We need 16 of these a year. Each is a level member about a third of the way up one arm of a welded instrument frame, and joins the frame's corner post to the arm's outer upright.

With the post's axis as datum, the post is 36 mm tube and the upright is 25 mm tube with its axis at 383 mm. Both are vertical, in titanium grade 2. A second level tube, also 25 mm, meets the same upright at the same height, at a right angle to this one. The two must not collide in the corner.

The arm carries up to 1,324 N vertically, shared by six parallel members, so count on 220 N across this one, with its ends held against turning. The frame works in the sea at 6,000 m, under 61 MPa.

The bending moment at each end is 220 × 383 / 2 = 42 N m. A 25 × 2 tube, with a section modulus of 770 mm³, takes that at 55 MPa. That is a fifth of the yield of titanium grade 2, and it keeps the rail the same size as the upright it meets.

The rail is sawn from tube. Its inner end is coped square to the 36 mm post. At the outer end two tubes want the same corner, so this end is cut 6.5 mm short of the upright's axis and mitred by 27° on the side of the other tube. The saddle for the upright is then cut into it. The rail stops about 0.4 mm short of its neighbour's side, and can still be welded to the upright round about 70% of its rim. The rest, toward the neighbour, is cut away by the mitre and stands up to 5 mm off the upright. That leaves a section modulus of about 650 mm³ at this weld, and 65 MPa, still under a quarter of the yield.

The weld to the post closes the inner end, and the outer end is closed too if filler bridges the gap in the corner. Sealed, the tube would see 61 × 12.5 / 2 = 381 MPa and crush, so a 6 mm hole through both walls floods it.

The part in build123d (millimetres):

```python
"""Cage side rail."""

from math import radians, tan
from build123d import *

COPE_PLAY = 0.25
FLOOD_D = 6
CAGE_D = 25
CAGE_WALL = 2
CAGE_HALF = 187
CAGE_OUT = 570
CAGE_SHORT = 6.5
CAGE_MITRE = 27
CAGE_POST_D = 36
UP = (Align.CENTER, Align.CENTER, Align.MIN)


def drill(at, along, d, depth, lead=0):
    """A plain hole in the piece that is being built; `lead` chamfers its mouth."""
    with Locations(Plane(at, z_dir=along)):
        Cylinder(d / 2, depth, align=UP, mode=Mode.SUBTRACT)
        if lead:
            Cone(d / 2 + lead, d / 2, lead, align=UP, mode=Mode.SUBTRACT)


def cross_drill(at, along, d, length=120):
    drill(Vector(at) - Vector(along).normalized() * length / 2, along, d, length)


def cope(at, along, mate_d):
    """The saddle that fits a tube's end onto another tube."""
    cross_drill(at, along, mate_d + COPE_PLAY, 150)


def ring(d, wall, plane):
    """The section of a tube, or of a rod if it has no wall."""
    with BuildSketch(plane) as section:
        Circle(d / 2)
        if wall:
            Circle(d / 2 - wall, mode=Mode.SUBTRACT)
    return section.sketch


BOW_REACH = CAGE_OUT - CAGE_HALF
d = CAGE_D
wall = CAGE_WALL
start = 0
end = BOW_REACH - CAGE_SHORT
copes = [(0, (0, 0, 1), CAGE_POST_D), (BOW_REACH, (0, 0, 1), CAGE_D)]
flood = True
mitres = (0, CAGE_MITRE)

with BuildPart() as tube:
    extrude(ring(d, wall, Plane.YZ.offset(start - d)), end - start + 2 * d)
    for x, way, mitre in ((start, 1, mitres[0]), (end, -1, mitres[1])):
        split(bisect_by=Plane((x, 0, 0), z_dir=(way, -tan(radians(mitre)), 0)))
    for x, along, mate_d in copes:
        cope((x, 0, 0), along, mate_d)
    if wall and flood:
        cross_drill(((start + end) / 2 + d, 0, 0), (0, 0, 1), FLOOD_D)

result = tube.part
```
